The middle of a pool robot's front roller needs a brush that loosens dirt from tile, liner and concrete. It slides onto an eight-sided tube, 50 mm across flats, and must turn with it. Foam rings of 42 mm radius stand on both sides, their faces 62 mm from the tube's middle. The axle runs 42 mm above the floor, under an arch of 51 mm radius. The roller turns at 55 rpm, equally often in each direction. The robot weighs only about 3 N under water, to which the running pump adds its thrust; this is shared with other brushes, so this one must yield easily. Chlorinated water, 5 to 36 °C; 20,000 a year.

Little force is available, so the brush has to be soft and still reach past floor level. I mould sleeve and fins together in TPE of 55 Shore A. About 7 N then bend the fins of all the brushes down to the tracks. That is more than the robot's 3 N, so it settles on its tracks only while the pump presses it down.

The sleeve is 124 mm long and fills the space between the rings. It is 59 mm across outside with an eight-sided bore, so it needs no other key: 4.5 mm thick over the flats and 2.4 mm at the corners.

Eighteen rows of fins reach a radius of 47 mm. That is 5 mm past the floor and 4 mm short of the arch. Each fin stands 17.5 mm free and thins from about 1.64 mm to 1.1 mm, so the bend spreads along it instead of staying at the root. The fins are straight and symmetrical and work alike in both directions.

Gaps of 2 mm split the rows into short fins that bend separately over uneven ground. They are staggered, so that each row sweeps the gaps of the row before.

The model, in CadQuery:

```python
"""Black brush."""

from math import cos, pi

import cadquery as cq

TUBE_AF = 50
BRUSH_R = 47
SLEEVE_R = 29.5
FIN_T = 1.4
FIN_ROWS = 18
MID_BRUSH_L = 124


def sleeve(length):
    bore = (
        cq.Workplane("XY")
        .polygon(8, TUBE_AF / cos(pi / 8))
        .extrude(length, both=True)
        .rotate((0, 0, 0), (0, 0, 1), 180 / 8)
    )
    return cq.Workplane("XY").circle(SLEEVE_R).extrude(length / 2, both=True).cut(bore)


def fin(z0, z1):
    """A blade that thins toward its tip."""
    return (
        cq.Workplane("XY", origin=(0, 0, z0))
        .polyline([
            (SLEEVE_R - 2, -FIN_T / 2 - 0.15),
            (BRUSH_R, -FIN_T / 2 + 0.15),
            (BRUSH_R, FIN_T / 2 - 0.15),
            (SLEEVE_R - 2, FIN_T / 2 + 0.15),
        ])
        .close()
        .extrude(z1 - z0)
    )


def ring_of(body, count, start=0):
    solid = body.val()
    return (
        cq.Workplane("XY")
        .polarArray(0, start, 360, count)
        .eachpoint(lambda loc: solid.moved(loc))
    )


length = MID_BRUSH_L

end, third = length / 2 - 2, length / 3
brush = sleeve(length)
for row, gaps in enumerate(([-third / 2, third / 2], [-third, 0, third])):
    starts, ends = [-end] + [g + 1 for g in gaps], [g - 1 for g in gaps] + [end]
    for a, b in zip(starts, ends):
        brush = brush.union(ring_of(fin(a, b), FIN_ROWS // 2, 360 / FIN_ROWS * row - 90))

result = brush
```
